Inside a small camera ball, three bought or finished items need one holder that is loaded on the bench and laid in. Origin at the ball's centre, x to the craft's left, y up, z forward.

- Camera: 8.5 mm square, looking forward, centred at 0, 4.7, back at z 5.3.
- Servo: x -10.5 to 3.5, y -12 to 4, front at z 4.1, 8.2 mm deep, held from behind by the rear shell between y -6 and 2. It reacts up to 30 N mm about x. Its output leaves to the right along the x axis, into a 6 mm journal that reaches in to x -11.3.
- LED board: 16 x 11 x 0.8 mm, standing on edge behind the holder, lower face at y 6.2, middle at x 2.2.

The ball's two shells clamp the holder between z 4.1 and 5.3, with 1.4 mm screws at x, y = -9, 9 and 9, -9. Inside, the ball has a 17.9 mm radius and flat sides 13.8 mm out. Leads leave through the left side, along the x axis. It is never seen. 100,000 a year.

The clamping planes leave 1.2 mm, so the carrier is a flat plate of that thickness with low walls on both faces. ABS is stiff enough, and all the walls stand along z, so the mould pulls straight. Without draft the walls would scrape along the mould over their whole height; they need about 0.5 degrees. Each of their faces has 0.6 degrees, which thins the walls by 0.04 to 0.05 mm toward their free ends. That adds only 2.5 x tan 0.6° = 0.03 mm to the camera's play at the frame's rim. The plate's own edge and holes are just 1.2 mm deep and stay straight.

In front, a square frame 2.5 mm high locates the camera with 0.05 mm of play each side at the plate. Behind, walls 2 mm high surround the servo. Its torque presses it against the plate with only 30 / 10 = 3 N, and the rear shell holds it there, so the walls need only locate it. The wall above the servo also forms one side of a slot for the LED board, 0.9 mm wide at the plate and 0.94 mm at its mouth; a second wall forms the other. Frame and slot only locate, and both leave play, so the camera and the LED board are glued in.

The clamping screws pass through two 1.6 mm holes, so the carrier needs no screws of its own. The plate's outline is cut away at the left, above y -5.5, which opens a path for the leads from both faces to the tilt axis.

The model, in CadQuery:

```python
"""Camera carrier. Holds the camera in front, and the servo and the LED board behind."""

import math
import cadquery as cq

WALL = 1.2
CORE_DRAFT = 0.6  # degrees, on the walls and the camera's pocket
SMALL, LARGE = 1.4, 1.7  # thread-forming screws
CLEAR = {SMALL: 1.6, LARGE: 2.0}
LENS_AT = (0, 4.7)
POD_SCREWS, CARRIER_Z = [(-9, 9), (9, -9)], (4.1, 5.3)
CAMERA_W = 8.5
SERVO_X = (-10.5, 3.5)
SERVO_Y = (-12, 4)
GLOW_BOARD, GLOW_AT = (16, 11, 0.8), (2.2, 6.2)  # LED board's size; its middle in x and its underside in y


def slope(degrees):
    return math.tan(math.radians(degrees))


def box(x0, x1, y0, y1, z0, z1, draft=0.0):
    """A block on the rectangle at z0, narrowing toward z1 by draft."""
    inset = abs(z1 - z0) * slope(draft)
    return (
        cq.Workplane("XY", origin=((x0 + x1) / 2, (y0 + y1) / 2, z0))
        .rect(x1 - x0, y1 - y0)
        .workplane(offset=z1 - z0)
        .rect(x1 - x0 - 2 * inset, y1 - y0 - 2 * inset)
        .loft(ruled=True)
    )


back, front = CARRIER_Z
(x0, x1), (y0, y1), half = SERVO_X, SERVO_Y, CAMERA_W / 2 + 0.05

# Plate, each corner (x, y, radius)
plan = [(x0 - 1.3, y0 + 1, 1), (x0 + 1, y0 - 1.3, 1), (x1, y0 - 1.3, 3), (11, y0 - 0.2, 3), (12, -5.5, 1), (half + 2, -5.5, 1), (half + 2, 11.4, 1), (x0 - 1.3, 11.4, 2.5)]
carrier = (
    cq.Workplane("XY", origin=(0, 0, back))
    .polyline([(x, y) for x, y, r in plan])
    .close()
    .extrude(front - back)
)
for x, y, r in plan:
    carrier = carrier.edges(cq.selectors.NearestToPointSelector((x, y, (back + front) / 2))).fillet(r)

# Camera's pocket
rim = cq.Sketch().rect(2 * (half + WALL), 2 * (half + WALL)).vertices().fillet(0.8)
holder = (
    cq.Workplane("XY", origin=(*LENS_AT, front))
    .placeSketch(rim)
    .extrude(2.5, taper=CORE_DRAFT)
    .cut(box(-half, half, LENS_AT[1] - half, LENS_AT[1] + half, front, front + 2.5, draft=-CORE_DRAFT))
)
carrier = carrier.union(holder)

# Walls around the servo and the LED board
play, reach, (near, far) = 0.05, WALL + 0.05, (GLOW_AT[1], GLOW_AT[1] + GLOW_BOARD[2])
walls = [(x0 + 2, x1 + reach, y1 + play, near - play), (x1 + play, x1 + reach, y0 + 2, y1 + reach), (x0 + 2, x1 - 1, y0 - reach, y0 - play), (x0 - reach, x0 - play, y0 + 2, -4.5), (-5, 5, far + play, far + reach)]
for wall in walls:
    carrier = carrier.union(box(*wall, back, back - 2, draft=CORE_DRAFT))

# Screw holes
screws = (
    cq.Workplane("XY", origin=(0, 0, back))
    .pushPoints(POD_SCREWS)
    .circle(CLEAR[SMALL] / 2)
    .extrude(front - back)
)
result = carrier.cut(screws)
```
